This is the left rear arm of a folding quadcopter, 100,000 a year. Datum: upright hinge axis, x toward the motor, y toward the tail, z from the floor.

- Motor: axis at x 109.5, 21 mm base on z 20.5, three M2 screws from below, 6 mm off axis (outboard and both sides), leads 6.5 inboard.
- Lamp lens: closes the tip at z 10; two 1.7 thread-forming screws, 4.2 inboard, y ±4.2, meeting you at z 10.3.
- Hinge lugs, out to x 13 when the arm is folded, 112° toward the nose; their edge then crosses it about 24° askew, further out at minus y: leave z 15.8 to 27.5; within 6.5 of the axis, up to 32.
- Hinge set, loaded from above: 39 N spring, 6.7 outside, seated at z 17.9; cam with three 1.6 keys reaching 4.3; pin tapering 0.55° a side, 7.4 at z 32.2, 4.04 at z 17.9.
- Open stop: body wall at x -6.7, y 12.6, z 15.8 to 19.2.

Three 1.5 mm wires and a lamp pair, laid from below and then covered, leave the neck tailward. Thrust 3.4 N, torque 0.05 N m.

Wires laid from below suggest an open channel, and that is also what a mould draws easily. The arm is injection moulded in PC-ABS, with 1.7 mm side walls, a 1.3 mm top and 1° of draft. A rebate 1.2 mm deep along the lower edge takes a welded cover, which closes the section.

Full thrust puts about 0.37 N m on the hinge. The arm is therefore deepest near it, 21.5 mm, and 18.5 mm near the motor. Between the lugs only 11.4 mm remains, open below, for the cover ends where they begin; the neck's front wall alone would carry full thrust at 10 MPa. The wires leave there by a closed window, 6 x 4.6 mm, with 3.4 mm of wall whole above and below it.

The knuckle's bores follow the pin's taper with 0.08 mm of play, so the taper serves as mould draft too. Three keyways stop the cam from turning. An 11.4 mm collar carries the knuckle up round the pin's head to z 31.6, for a longer bearing. Two small pockets core its thick wall, and a spur meets the open stop.

CAD program (CadQuery, mm):

```python
"""Left rear arm."""

import math
import cadquery as cq

WALL = 1.3
DRAFT = 1
SMALL_PILOT = 1.35
SMALL_BOSS = 3.8
M2_CLEAR = 2.3
BELLY_Z = 7
HINGE_WALL_Y = (56.5, 89.5)
HINGE_WALL = [(22, HINGE_WALL_Y[0]), (23.6, HINGE_WALL_Y[0]), (23.6, 72), (19.9, HINGE_WALL_Y[1]), (18.3, HINGE_WALL_Y[1]), (22, 71.8)]
HEEL_Y, HEEL_Z = (84.3, 81.3), 19.2  # where the open rear arm's heel meets the hinge wall
HEEL = [(25.6, 75), (33.5, 79), (33.5, 81.3), (29, 84.4, 3)]  # the rest of its plan
ARM_WALL, REBATE_WALL, COVER_T = 1.7, 1.25, 1.2
SEAT_R = 12.2
REAR_HINGE = (32.5, 74)
REAR_OPEN = 24
REAR_REACH = 109.5
REAR_KNUCKLE_R, REAR_Z, REAR_SEAT_Z = 7.7, 10, 20.5
REAR_NECK, REAR_NECK_SKEW, REAR_NECK_Z = 13, 25, (15.8, 27.2)  # the neck ends askew, as the lugs do
REAR_COLLAR = (11.4, 31.6)  # diameter, top: it carries the knuckle up into the lug
REAR_PLAN = [(0, 0, REAR_KNUCKLE_R), (REAR_REACH, 0, SEAT_R), (87.8, 12.4, -12), (23, 23, -20)]
REAR_TOP = [(-10, 31.5), (18, 31.5), (91, 28.5), (96.8, REAR_SEAT_Z), (130, REAR_SEAT_Z)]
MOTOR_SCREWS = [(6, 0), (0, 6), (0, -6)]  # M2 on a circle of 12
MOTOR_LEAD, MOTOR_LEAD_D = (-6.5, 0), 4
REAR_WIRE_WINDOW = (5.5, 11.5, 19.2, 23.8, 2)
LENS_SCREWS, LENS_JOINT_Z = [(-4.2, 4.2), (-4.2, -4.2)], 10.3
CAM_LOBES = 3
CAM_RISE = 1.2
CAM_FLANK = 18
CAM_PRELOAD = 6  # degrees by which the open stop comes before the cams mesh fully
CAM_LIFT = CAM_RISE * CAM_PRELOAD / CAM_FLANK
CAM_T = 2
CAM_KEY = (1.6, 4.3)
POST_HEAD, POST_STEM, POST_KEY = (7.4, 5.2), (4.25, 15.4), (2, 5.4, 1.8)  # key: width, reach, height
POST_SHOULDER = POST_KEY[2] - POST_HEAD[1]
JOURNAL_DRAFT, JOURNAL_PLAY = 0.55, 0.08  # head and stem run in bores of their own taper
KNUCKLE_TOP = 13
HINGE_SPRING = dict(wire=1, outer=6.7, active_coils=3, free_length=9.8, fitted_length=7.3)  # 39 N: the knuckle stays flat on the 10 mm washer under it up to 0.19 N m, hovering asks 0.12; full thrust tips the arm by the pin's play, 0.6 at the motor
REAR_CAM_Z = REAR_NECK_Z[0] + KNUCKLE_TOP
SPRING_SEAT = CAM_RISE + CAM_LIFT + CAM_T + HINGE_SPRING["fitted_length"]


def slope(degrees):
    return math.tan(math.radians(degrees))


def rect(x0, x1, y0, y1, r=0):
    return [(x, y, r) for x, y in ((x0, y0), (x1, y0), (x1, y1), (x0, y1))]


def corners(points):
    """Each corner of an outline: its place, the ways in and out, and its radius."""
    at = [cq.Vector(*p[:2]) for p in points]
    return [(p, (p - at[k - 1]).normalized(), (at[(k + 1) % len(at)] - p).normalized(), (*points[k], 0)[2]) for k, p in enumerate(at)]


def inset(points, by):
    """A counter-clockwise outline moved inward."""
    out = []
    for p, a, b, r in corners(points):
        q = p + cq.Vector(-a.y - b.y, a.x + b.x) * (by / (1 + a.dot(b)))
        out.append((q.x, q.y, r and max(r - math.copysign(1, a.cross(b).z) * by, 0.3)))
    return out


def outline(points, z=0):
    """A closed wire through (x, y) or (x, y, corner radius)."""
    up = cq.Vector(0, 0, z)
    ends = []
    for p, a, b, r in corners(points):
        back = r * math.tan(a.getAngle(b) / 2) if r else 0
        ends.append((p - a * back + up, a, p + b * back + up, r))
    edges = []
    for (start, way, end, r), after in zip(ends, ends[1:] + ends[:1]):
        if r:
            edges.append(cq.Edge.makeTangentArc(start, way, end))
        edges.append(cq.Edge.makeLine(end, after[0]))
    return cq.Wire.assembleEdges(edges)


def tangent(a, b, z=0):
    """The two ends of the straight from one round (x, y, radius) to the next."""
    dx, dy = b[0] - a[0], b[1] - a[1]
    angle = math.atan2(dy, dx) - math.acos((a[2] - b[2]) / math.hypot(dx, dy))
    out = cq.Vector(math.cos(angle), math.sin(angle), 0)
    return cq.Vector(a[0], a[1], z) + out * a[2], cq.Vector(b[0], b[1], z) + out * b[2]


def belt(rounds, by=0, z=0):
    """A closed wire laid round circles like a belt, moved inward by so much."""
    rounds = [(x, y, r - by) for x, y, r in rounds]
    runs = [tangent(a, b, z) for a, b in zip(rounds, rounds[1:] + rounds[:1])]
    edges = []
    for (p, q), after in zip(runs, runs[1:] + runs[:1]):
        edges += [cq.Edge.makeLine(p, q), cq.Edge.makeTangentArc(q, q - p, after[0])]
    return cq.Wire.assembleEdges(edges)


def drafted(points, z0, z1, draft=DRAFT, on=cq.Plane.XY()):
    """An outline at z0, drawn to z1 and narrowing on the way."""
    wires = [outline(points, z0), outline(inset(points, abs(z1 - z0) * slope(draft)), z1)]
    return cq.Workplane(obj=cq.Solid.makeLoft([w.moved(cq.Location(on)) for w in wires], True))


def belted(rounds, z0, z1, by=0, draft=DRAFT):
    wires = [belt(rounds, by, z0), belt(rounds, by + abs(z1 - z0) * slope(draft), z1)]
    return cq.Workplane(obj=cq.Solid.makeLoft(wires, True))


def peg(at, d, z0, z1, draft=0):
    """A boss or hole of diameter d at z0, narrowing toward z1."""
    base, way = cq.Vector(*at, z0), cq.Vector(0, 0, math.copysign(1, z1 - z0))
    height = abs(z1 - z0)
    if draft:
        solid = cq.Solid.makeCone(d / 2, d / 2 - height * slope(draft), height, base, way)
    else:
        solid = cq.Solid.makeCylinder(d / 2, height, base, way)
    return cq.Workplane(obj=solid)


def across(points, width):
    """A side view, drawn through the whole width."""
    return cq.Workplane("XZ").workplane(offset=-width / 2).polyline([p[:2] for p in points]).close().extrude(width)


def turned(shape, angle):
    return shape.rotate((0, 0, 0), (0, 0, 1), angle)


def screw_boss(at, top, root, size=SMALL_BOSS):
    return peg(at, size, top, root, -0.7)


def pilot(at, mouth, floor, size=SMALL_PILOT):
    """The cored hole in which a screw forms its thread."""
    return peg(at, size + 0.05, mouth, floor, 0.55)


AFT = cq.Plane(origin=(0, 0, 0), xDir=(-1, 0, 0), normal=(0, 1, 0))  # y up; its z runs toward the tail


def journal(d, run):
    """The bore that runs on a taper of the post, so far from where the taper has diameter d."""
    return d + JOURNAL_PLAY - 2 * run * slope(JOURNAL_DRAFT)


def under(top, t=0):
    """All that lies under an arm's top line, or a wall of t below it."""
    return across(inset([(top[0][0], 0), (top[-1][0], 0)] + top[::-1], t), 60)


def askew(shape):
    """Turns what is drawn square to a rear arm to the line on which its neck ends."""
    return turned(shape, REAR_NECK_SKEW).translate((REAR_NECK, 0, 0))


def rear_form(t=0, z=REAR_Z):
    neck_top = REAR_NECK_Z[1] - min(t, WALL)
    lug = askew(across([(-40, neck_top), (t + 0.8, neck_top), (t + 1.2, 40), (-40, 40)], 60))
    return belted(REAR_PLAN, z, 33, t - (REAR_Z - z) * slope(DRAFT)).intersect(under(REAR_TOP, min(t, WALL))).cut(lug)


def knuckle_bore(floor, mouth):
    """The bore for the post's head, cams and spring, with a keyway for each of the sliding cam's keys."""
    width, reach = CAM_KEY
    keyway = drafted(rect(-reach - 0.1, -2, -width / 2 - 0.03, width / 2 + 0.03), floor + 4, mouth, -JOURNAL_DRAFT)
    bore = peg((0, 0), journal(POST_HEAD[0], SPRING_SEAT - POST_SHOULDER), floor, mouth, -JOURNAL_DRAFT)
    return [bore, *[turned(keyway, k * 360 / CAM_LOBES) for k in range(CAM_LOBES)]]


def stem_bore(floor, end):
    """The stem's journal, through the spring's seat."""
    return peg((0, 0), journal(POST_STEM[0], SPRING_SEAT), floor, end, JOURNAL_DRAFT)


def at_seat(points, reach):
    return [(reach + x, y) for x, y in points]


def seat_features(reach, seat_z, screws, joint_z):
    """A motor seat's two bosses, and its holes."""
    bosses = [screw_boss(p, joint_z, seat_z - 0.6) for p in at_seat(screws, reach)]
    holes = [peg(p, d, seat_z + 1, seat_z - WALL - 0.1) for points, d in ((MOTOR_SCREWS, M2_CLEAR), ([MOTOR_LEAD], MOTOR_LEAD_D), ([(0, 0)], 5)) for p in at_seat(points, reach)]
    return bosses, holes + [pilot(p, joint_z, seat_z - WALL) for p in at_seat(screws, reach)]


def wire_window(size, start):
    """The wires' way out through a neck's trailing wall, which stays whole above and below it."""
    return drafted(rect(-size[1], -size[0], *size[2:]), start, 40, -0.6, AFT)


def rear_step():
    """What the lower lug takes from under a rear arm's neck."""
    return askew(across([(-40, 0), (1.6, 0), (0.7, REAR_NECK_Z[0]), (-40, REAR_NECK_Z[0])], 60))


def rear_heel():
    """The spur on a rear knuckle that ends the arm's opening on the hinge wall. Hinge, wall and spur are given in the body's plan, x to its left and y to its tail, and the spur is then moved to the arm's own axes."""
    (x0, y0, _), (x1, y1, _) = inset(HINGE_WALL, (REAR_NECK_Z[0] - BELLY_Z - 0.6) * slope(0.6))[2:4]
    face = [(x0 + (x1 - x0) * (y - y0) / (y1 - y0), y) for y in HEEL_Y]
    heel = drafted(face + HEEL, REAR_NECK_Z[0], HEEL_Z, 0.6)
    return turned(heel.translate((-REAR_HINGE[0], -REAR_HINGE[1], 0)), -REAR_OPEN)


def make_left_rear_arm():
    bosses, holes = seat_features(REAR_REACH, REAR_SEAT_Z, LENS_SCREWS, LENS_JOINT_Z)
    core = belted([(-0.9, 5.3, 0.65), (0.9, 5.3, 0.65)], REAR_NECK_Z[1] - 3, REAR_NECK_Z[0] - 1, draft=-0.6)
    hollow = rear_form(ARM_WALL, REAR_Z - 1).cut(peg((0, 0), 2 * REAR_KNUCKLE_R - 2.2, REAR_Z - 2, 33, -0.6))
    rebate = belted(REAR_PLAN, REAR_Z - 1, REAR_Z + COVER_T, REBATE_WALL, 0)
    arm = rear_form().cut(hollow).cut(rebate)
    for boss in bosses + [rear_heel(), peg((0, 0), REAR_COLLAR[0], REAR_NECK_Z[1], REAR_COLLAR[1], 0.6)]:
        arm = arm.union(boss)
    holes += [rear_step(), wire_window(REAR_WIRE_WINDOW, 2.6)]
    holes += [turned(core, a) for a in (30, 150)]
    holes += knuckle_bore(REAR_CAM_Z - SPRING_SEAT, REAR_COLLAR[1] + 1)
    holes.append(stem_bore(REAR_CAM_Z - SPRING_SEAT, REAR_NECK_Z[0] - 1))
    for hole in holes:
        arm = arm.cut(hole)
    return arm


result = make_left_rear_arm()
```
